- A stand-off in a leg exoskeleton, between the flat side of the shank and the metal support that holds the calf.
- It stands on a flat steel strip, 40 mm wide; that face is the datum.
- The support's flat is 15 mm away at the height of the screws, and leans 2.1 degrees, further away toward the foot.
- Two M4 screws, 22 mm apart on a level line and square to the strip, clamp support, stand-off and strip to the link behind.
- The knee drive presses the calf with about 190 N, 240 mm below the knee. The two stand-offs sit 71 and 206 mm below it, so this lower one takes about 240 N forward or back.
- In view, and wiped with disinfectant.
- Four a year, the same for left and right legs.

Two faces that aren't parallel must be clamped hard by screws that are square to only one of them. If the top were square too, the support would touch along one edge and the screws would bend it. So the top slopes by 2.1 degrees: the block is 15 mm high at the screws, about 0.3 less at its upper edge and 0.3 more at its lower. The clamping force then passes through metal over the whole face.

240 N is little for solid aluminium, so the outline follows the screws: an oblong of 38 x 16 mm with round ends, which stays inside the 40 mm strip. The holes are 4.5 mm, plain clearance for M4.

It is milled from 6061-T6 from both sides, the second time tilted to cut the slope. White paint gives it a surface that wipes clean.

The part in FreeCAD (millimetres):

```python
"""Lower calf saddle."""

import math

import FreeCAD as App
import Part
from FreeCAD import Vector

STRIP_T = 4
CLEAR = {3: 3.4, 4: 4.5, 5: 5.5, 6: 6.6, 8: 9}
SEAT_PITCH, SEAT_SPREAD, SADDLE_H = 135, 11, 16
CRADLE_T = 4
CUFFS = {
    "calf": dict(out=(18, 23)),
}


def cuff_taper(name):
    upper, lower = CUFFS[name]["out"]
    return math.degrees(math.atan2(lower - upper, SEAT_PITCH))


def saddle_length(name, k):
    """From the link to the cradle; the calf's lower saddle stands on the strip."""
    return CUFFS[name]["out"][k] - CRADLE_T / math.cos(math.radians(cuff_taper(name))) - saddle_foot(name, k)


def saddle_foot(name, k):
    return STRIP_T if (name, k) == ("calf", 1) else 0


def saddle_outline():
    x, r = SEAT_SPREAD, SADDLE_H / 2
    return Part.Face(Part.Wire([
        Part.LineSegment(Vector(-x, -r, 0), Vector(x, -r, 0)).toShape(),
        Part.Arc(Vector(x, -r, 0), Vector(x + r, 0, 0), Vector(x, r, 0)).toShape(),
        Part.LineSegment(Vector(x, r, 0), Vector(-x, r, 0)).toShape(),
        Part.Arc(Vector(-x, r, 0), Vector(-x - r, 0, 0), Vector(-x, -r, 0)).toShape(),
    ]))


name = "calf"
k = 1

length = saddle_length(name, k)
part = saddle_outline().extrude(Vector(0, 0, length + 2))

above = Part.makeBox(60, 40, 10, Vector(-30, -20, 0))
above.Placement = App.Placement(Vector(0, 0, length), App.Rotation(Vector(1, 0, 0), -cuff_taper(name)))
part = part.cut(above)

for way in (-1, 1):
    part = part.cut(Part.makeCylinder(CLEAR[4] / 2, length + 4, Vector(way * SEAT_SPREAD, 0, -1)))

result = part
Part.show(result)
```
